- Job: raises a grinder's tailstock by 72 mm above the machine table. 150 a year.
- Datum: middle of the underside, on the table top.
- Below: the table's raised dovetail, 80 mm wide over sharp corners, 8 mm high, 60°. The riser slides along it.
- Above: the tailstock's base, 160 × 110 mm, slides on an identical raised dovetail that starts at height 72 mm, directly over the table's.
- Front: a clamping jaw 44 mm wide sits flush with the front plane, 55 mm from the datum. Its body needs 20 mm of depth. Its heel, 9 mm high, reaches 24 mm deep and hangs at height 39 mm; it goes in from the front.
- An M10 stud at height 18 mm, mid-length, pulls the jaw in with 12.5 kN.
- Mass: 7.5 kg at most, as it is lifted on and off.
- Abrasive dust; the sliding faces must stay true.

The block needs stiffness, true slides and low mass, so it is sand cast in grey iron, stress relieved, milled and scraped. The parting lies at the top face. The outside has 1° of draft.

Solid, it would weigh about 8.5 kg. Two hollows from below, each 56 × 52 mm at the mouth and 64 mm deep, take out about 2 kg. They taper by 2° and have 10 mm corners. Between them stands a web at least 20 mm thick, and the stud's 22 mm deep thread runs into it.

The lower dovetail has 1 mm of play at its front flank and 0.5 mm over the tongue, so only the rear flank and the underside locate the block. The jaw's pocket is 45 mm wide. Across its top runs a slot of 61 × 16 mm, which leaves a straight ledge 45 mm long for the heel and 7 mm of height to get it in. The upper tongue has 0.5 mm taken off each sharp edge.

The part in FreeCAD (millimetres):

```python
"""Riser."""

from math import radians, tan

import FreeCAD as App
import Part
from FreeCAD import Vector

PITCH = {4: 0.7, 5: 0.8, 6: 1, 8: 1.25, 10: 1.5, 12: 1.75}
CORE = {4: 3.3, 5: 4.2, 6: 5, 8: 6.8, 10: 8.5, 12: 10.2}
DRAFT, RIB_DRAFT, CAST_STOCK = 1, 2, 3
BLOCK_L, BLOCK_R = 160, 4
BLOCK_W = 110
RISER_H = 72
HOLLOW_L, HOLLOW_W, HOLLOW_H, HOLLOW_R, HOLLOW_X = 56, 52, 64, 10, 38
DOVE_W, DOVE_H, DOVE_ANGLE = 80, 8, 60  # the grinder table's dovetail
DOVE_PLAY, DOVE_GAP = 1, 0.5  # at the front flank and over the tongue
DOVE_SLOPE = 1 / tan(radians(DOVE_ANGLE))
DOVE_NECK, DOVE_LAND = DOVE_W / 2 - DOVE_H * DOVE_SLOPE, DOVE_W / 2 - 0.5
POCKET_W, POCKET_DEPTH = 45, 20
POCKET_Y = POCKET_DEPTH - BLOCK_W / 2
RELIEF_L, RELIEF_W, RELIEF_Z = 61, 16, 47
HEEL_DEPTH = 24
LOWER_STUD_Z = 18
STUD_TAP = (10, 22)
Y = Vector(0, 1, 0)


def holes(body, places, face, *steps):
    """Stepped holes, each step (diameter, depth), into the face that looks along `face`."""
    for place in places:
        for d, depth in steps:
            body = body.cut(Part.makeCylinder(d / 2, depth, place, -face))
    return body


def tapped(size, depth):
    """The steps of a blind thread: the core hole runs on for two pitches."""
    return (size, depth), (CORE[size], depth + 2 * PITCH[size])


def rounded_rectangle(length, width, radius, x, z):
    """The outline of a rounded rectangle, centred on (x, 0, z)."""
    u, v = length / 2 - radius, width / 2 - radius
    right, left, back, front = x + length / 2, x - length / 2, width / 2, -width / 2
    up = Vector(0, 0, 1)
    return Part.Wire([
        Part.makeLine(Vector(right, -v, z), Vector(right, v, z)),
        Part.makeCircle(radius, Vector(x + u, v, z), up, 0, 90),
        Part.makeLine(Vector(x + u, back, z), Vector(x - u, back, z)),
        Part.makeCircle(radius, Vector(x - u, v, z), up, 90, 180),
        Part.makeLine(Vector(left, v, z), Vector(left, -v, z)),
        Part.makeCircle(radius, Vector(x - u, -v, z), up, 180, 270),
        Part.makeLine(Vector(x - u, front, z), Vector(x + u, front, z)),
        Part.makeCircle(radius, Vector(x + u, -v, z), up, 270, 360),
    ])


def drafted_block(length, width, radius, x, z, height, draft):
    """A rounded block that narrows by the draft from z to z + height."""
    inset = abs(height) * tan(radians(draft))
    start = rounded_rectangle(length, width, radius, x, z)
    end = rounded_rectangle(length - 2 * inset, width - 2 * inset, radius - inset, x, z + height)
    return Part.makeLoft([start, end], True, True)


def dovetail(z, height, play=0):
    """The dovetail along x; play widens it towards the front."""
    wide = DOVE_NECK + height * DOVE_SLOPE
    x = -BLOCK_L / 2
    profile = Part.makePolygon([
        Vector(x, -DOVE_NECK - play, z),
        Vector(x, DOVE_NECK, z),
        Vector(x, wide, z + height),
        Vector(x, -wide - play, z + height),
        Vector(x, -DOVE_NECK - play, z),
    ])
    return Part.Face(profile).extrude(Vector(BLOCK_L, 0, 0))


def riser_body():
    """The riser as cast below its top face, with stock underneath."""
    body = drafted_block(BLOCK_L, BLOCK_W, BLOCK_R, 0, RISER_H, -RISER_H - CAST_STOCK, DRAFT)
    for x in (-HOLLOW_X, HOLLOW_X):
        body = body.cut(
            drafted_block(HOLLOW_L, HOLLOW_W, HOLLOW_R, x, -CAST_STOCK, HOLLOW_H + CAST_STOCK, RIB_DRAFT)
        )
    edges = [e for e in body.Edges if abs(e.CenterOfMass.z - HOLLOW_H) < 1]
    return body.makeFillet(HOLLOW_R / 2, edges)


riser = riser_body()
riser = riser.cut(Part.makeBox(BLOCK_L, BLOCK_W, CAST_STOCK, Vector(-BLOCK_L / 2, -BLOCK_W / 2, -CAST_STOCK)))

# the tongue, with a land on each edge
top_l = BLOCK_L - 2 * DOVE_H * tan(radians(DRAFT))
profile = Part.makePolygon([
    Vector(-BLOCK_L / 2, -DOVE_LAND, RISER_H),
    Vector(BLOCK_L / 2, -DOVE_LAND, RISER_H),
    Vector(top_l / 2, -DOVE_LAND, RISER_H + DOVE_H),
    Vector(-top_l / 2, -DOVE_LAND, RISER_H + DOVE_H),
    Vector(-BLOCK_L / 2, -DOVE_LAND, RISER_H),
])
tongue = Part.Face(profile).extrude(Y * (2 * DOVE_LAND))
tongue = tongue.common(dovetail(RISER_H, DOVE_H))
riser = riser.fuse(tongue).removeSplitter()

riser = riser.cut(dovetail(0, DOVE_H + DOVE_GAP, DOVE_PLAY))
riser = riser.cut(Part.makeBox(POCKET_W, POCKET_DEPTH, RELIEF_Z, Vector(-POCKET_W / 2, -BLOCK_W / 2, 0)))

front, r = -BLOCK_W / 2, RELIEF_W / 2
u = RELIEF_L / 2 - r
low_left, low_right = Vector(-u, front, RELIEF_Z - r), Vector(u, front, RELIEF_Z - r)
high_left, high_right = Vector(-u, front, RELIEF_Z + r), Vector(u, front, RELIEF_Z + r)
slot = Part.Wire([
    Part.makeLine(low_left, low_right),
    Part.Arc(low_right, Vector(u + r, front, RELIEF_Z), high_right).toShape(),
    Part.makeLine(high_right, high_left),
    Part.Arc(high_left, Vector(-u - r, front, RELIEF_Z), low_left).toShape(),
])
riser = riser.cut(Part.Face(slot).extrude(Y * HEEL_DEPTH))

riser = holes(riser, [Vector(0, POCKET_Y, LOWER_STUD_Z)], -Y, *tapped(*STUD_TAP))

result = riser.removeSplitter()
Part.show(result)
```
